A servo motor's encoder needs an enclosure, dust-tight and proof against brief immersion (IP67), that also carries the connector's junction housing; 10,000 a year. From the front joint face, z = 0, a 46.96 mm spigot with a 1 mm O-ring enters 3.5 mm, and four M3 screws arrive at (±16, ±26). A 2 mm dowel at (11.5, -27) stands 3 mm out of that face and clocks the cover. The motor's outline is 60 mm square, with its corners notched from 19.5 mm off the axis both ways, so that a key reaches the mounting screws. The encoder is 35 mm across and ends at z = 31.9. Its mounting ears reach radius 22.6 at (±20, 0), with screw heads up to z = 12.8. Loops of thin leads need room round and behind it. On top, the junction housing sits 29 mm above the axis, centred at z = 24, on four M3 screws at ±9.2 mm across and ±14.9 mm along. Its seal is a 23.5 x 1.5 mm O-ring, and a 7.8 x 2.8 mm plug must pass up through the joint.

A round cup with a flat pedestal on top meets both joints in one piece. It is die cast in A380, with a slide forming the lead opening. The spigot's bore, the pedestal's face and the seal groove are machined, since castings alone do not seal reliably there.

The cup is about 50 mm across, 41.5 mm long and roughly 2.5 mm thick. Its floor lies at z = 38.8, nearly 7 mm behind the encoder, which leaves space for leads.

At the ears the cast wall would almost touch. Two 8 mm reliefs, 13.5 mm deep, reach radius 23.25 and give 0.65 mm of clearance, with 1.9 mm of wall left outside.

The opening is 15 mm square at the top, so the plug passes easily. Round it runs a groove 2 mm wide and 1.15 mm deep, which squeezes the 1.5 mm cord by 23 % while metal meets metal on both sides.

The part in build123d (millimetres):

```python
"""Encoder cover."""

import math
from build123d import *

SIDE = 60
NOTCH_AT, NOTCH_R, LOBE_R = 19.5, 5.25, 2  # corner notches, which let a key reach the mounting screws
CLEAR = 45  # a radius outside all corners
STOCK, DRAFT = 0.6, 1.5  # machining stock and outside draft of the die castings
CORE_DRAFT = 3
LEAD_IN = 0.4
FLANGE_T, FRAME_L, HOUSING_T, PLATE_T, COVER_L = 8, 64, 8, 6, 41.5
Z_FRAME = FLANGE_T
Z_HOUSING = Z_FRAME + FRAME_L
Z_PLATE = Z_HOUSING + HOUSING_T
Z_COVER = Z_PLATE + PLATE_T
FINE_SEAM = 0.4
COVER_FIT = 47
RECESS_L = 3.7
M3_CLEAR = 3.4
COVER_SCREWS = [(x, y) for x in (16, -16) for y in (26, -26)]
DOWEL_AT = (11.5, -27)
DOWEL_CLEAR = 2.1  # the spigot centres the cover, and the dowel only clocks it
TETHER_R = 20
COVER_T, COVER_OUT, COVER_IN, COVER_END, COVER_EDGE = 4.5, (25.3, 24.7), (23, 22), 2.7, 1.5
PEDESTAL_W, PEDESTAL_TOP, PEDESTAL_DRAFT = 26.3, 29, 0.8
OPENING = 15
GASKET = (21.9, 21.4, 4.4)
GASKET_GROOVE = (2, 1.15)
Z_JUNCTION = 110
FOOT_THREAD = 6.5
FOOT_SCREWS = [(x, y) for x in (9.2, -9.2) for y in (14.9, -14.9)]


def half_section(points):
    """Half a turned section, from (radius, z) points; a third number rounds that corner."""
    with BuildSketch(Plane.XZ) as section:
        with BuildLine():
            Polyline(*[p[:2] for p in points], close=True)
        make_face()
        for r, z, rounding in [p for p in points if len(p) == 3]:
            fillet(section.vertices().sort_by_distance((r, z, 0))[0], rounding)
    return section.sketch


def seat(d, mouth, floor):
    """A bore from its chamfered mouth to its floor."""
    return [(d / 2 + LEAD_IN, mouth), (d / 2, mouth + math.copysign(LEAD_IN, floor - mouth)), (d / 2, floor)]


def lean(depth, angle=CORE_DRAFT):
    return depth * math.tan(math.radians(angle))


def notched_square(z=0):
    """The housing's outline."""
    with BuildSketch(Plane.XY.offset(z)) as outline:
        Rectangle(SIDE, SIDE)
        with GridLocations(2 * SIDE, 2 * SIDE, 2, 2):
            RectangleRounded(2 * (SIDE - NOTCH_AT), 2 * (SIDE - NOTCH_AT), NOTCH_R, mode=Mode.SUBTRACT)
        fillet([v for v in outline.vertices() if max(abs(v.X), abs(v.Y)) > SIDE / 2 - 0.01 and min(abs(v.X), abs(v.Y)) > NOTCH_AT - 0.01], LOBE_R)
    return outline.sketch


COVER_BORE = seat(COVER_FIT, 0, RECESS_L) + [(COVER_IN[1], RECESS_L)]
PEDESTAL = Plane((0, PEDESTAL_TOP, Z_JUNCTION - Z_COVER), x_dir=(-1, 0, 0), z_dir=(0, 1, 0))
COVER_DOWEL_DEEP = 3.3
RELIEF_D, RELIEF_DEEP, RELIEF_OUT = 8, 13.5, 3.25  # room in the cast wall for the encoder's mounting ears, their spacers and screws
RELIEFS = [(side * (TETHER_R + RELIEF_OUT - RELIEF_D / 2), 0) for side in (1, -1)]


def cover_room():
    with BuildPart() as room:
        revolve(half_section([(0, -STOCK), (COVER_IN[0], -STOCK), (COVER_IN[1], COVER_L - COVER_END), (0, COVER_L - COVER_END)]), Axis.Z)
        fillet(room.edges().filter_by(GeomType.CIRCLE).sort_by(Axis.Z)[-1], 1)
    return room.part


def cover_opening(above=2):
    """The way for the leads, up through the pedestal."""
    with BuildPart() as opening:
        with BuildSketch(PEDESTAL.offset(-11)):
            RectangleRounded(OPENING - 2 * lean(11), OPENING - 2 * lean(11), 2.5)
        extrude(amount=11 + above, taper=-CORE_DRAFT)
    return opening.part


def cover_casting():
    with BuildPart() as casting:
        extrude(notched_square(-STOCK), amount=COVER_T + STOCK - FINE_SEAM, taper=DRAFT)
        extrude(casting.faces().sort_by(Axis.Z)[-1], amount=FINE_SEAM, taper=45)
        with BuildSketch(Plane.XZ) as cup:
            Polygon((0, COVER_T), (COVER_OUT[0] + 1, COVER_T), (COVER_OUT[0], COVER_T + 1), (COVER_OUT[1], COVER_L), (0, COVER_L), align=None)
            fillet(cup.vertices().group_by(Axis.Y)[-1].sort_by(Axis.X)[-1], COVER_EDGE)
        revolve(axis=Axis.Z)
        with BuildSketch(Plane.XY.offset(COVER_T - 1)):
            with Locations((0, PEDESTAL_TOP + 0.8)):
                Rectangle(PEDESTAL_W, 14, align=(Align.CENTER, Align.MAX))
        extrude(amount=COVER_L - COVER_T + 1, taper=PEDESTAL_DRAFT)
        add([cover_room(), cover_opening()], mode=Mode.SUBTRACT)
    return casting.part


def gasket_line(grow=0):
    """The middle line of the junction housing's seal, or one that lies so far outside it."""
    return GASKET[0] + 2 * grow, GASKET[1] + 2 * grow, GASKET[2] + grow


with BuildPart() as cover:
    add(cover_casting())
    revolve(half_section([(CLEAR, 0), *COVER_BORE, (0, RECESS_L), (0, COVER_L + 1), (CLEAR, COVER_L + 1)]), Axis.Z, mode=Mode.INTERSECT)
    with Locations((0, PEDESTAL_TOP, COVER_T)):
        Box(SIDE, 5, COVER_L, align=(Align.CENTER, Align.MIN, Align.MIN), mode=Mode.SUBTRACT)
    with BuildSketch(PEDESTAL):
        RectangleRounded(*gasket_line(GASKET_GROOVE[0] / 2))
        RectangleRounded(*gasket_line(-GASKET_GROOVE[0] / 2), mode=Mode.SUBTRACT)
    extrude(amount=-GASKET_GROOVE[1], mode=Mode.SUBTRACT)
    with Locations(PEDESTAL):
        with Locations(*FOOT_SCREWS):
            Hole(1.5, FOOT_THREAD)
    with Locations(*COVER_SCREWS):
        Hole(M3_CLEAR / 2)
    with Locations(DOWEL_AT):
        Hole(DOWEL_CLEAR / 2, COVER_DOWEL_DEEP)
    with Locations(*RELIEFS):
        Hole(RELIEF_D / 2, RELIEF_DEEP)

result = cover.part
```
